- Job: locate the upper end of a coil spring under a coated steel floor, in a wheel suspension.
- Datum: the floor's underside, z = 0, on the axis of a 23 mm hole. The floor is 3 mm thick.
- Spring: 32 mm outside, 2.5 mm wire. It pushes up with 104 N at rest and about 132 N at most. Its end should bear 1.5 to 3 mm below the floor.
- An 8 mm bolt passes through spring and hole. As the suspension moves, the bolt's axis shifts up to 4.6 mm to one side and 2.2 mm to the other, and it must never touch.
- A rubber ring, 28 mm across, lands on the floor's upper face round the hole. Nothing may stand above that face.
- Dry indoor use, with constant small movement; 400 a year.

Three diameters do three jobs here, so this is a turned ring. Acetal slides quietly under the spring and doesn't chafe the floor's coating. It is turned from rod, since 400 a year doesn't pay for a mould.

The nose is 22.7 mm across, for an easy fit in the 23 mm hole, and 2.8 mm high. It stays 0.2 mm below the upper face, so the rubber ring lands on steel. A flange of 34 x 2 mm lies between spring and floor. The coil bears outside the hole's edge, so the flange is only squeezed, at well under 1 MPa.

Below it, a 26.4 mm spigot, 5 mm long, enters the spring's 27 mm inside with 0.3 mm to spare all round, and a 1 mm chamfer leads it in. The bolt reaches 4.6 + 4 = 8.6 mm from the axis. The 19 mm bore leaves 0.9 mm there, and the nose keeps a wall of 1.85 mm.

The part in CadQuery (millimetres):

```python
"""Spring seat."""

import cadquery as cq

plate = 3
spring_d = 32
spring_wire = 2.5
cup_d = 34
seat_t = 2
seat_bore = 19
seat_hole = 23
centring_d = spring_d - 2 * spring_wire - 0.6
centring_l = 5


def make_spring_seat():
    """Centres the spring's upper end in a hole of the base, whose underside is z = 0; the guide bolt swings free in its bore."""
    r, c, b, nose, low, top = cup_d / 2, centring_d / 2, seat_bore / 2, seat_hole / 2 - 0.15, -seat_t - centring_l, plate - 0.2
    return (
        cq.Workplane("XZ")
        .polyline([(b, low), (c - 1, low), (c, low + 1), (c, -seat_t), (r, -seat_t), (r, 0), (nose, 0), (nose, top - 0.5), (nose - 0.5, top), (b, top)])
        .close()
        .revolve(360, (0, 0, 0), (0, 1, 0))
    )


result = make_spring_seat()
```
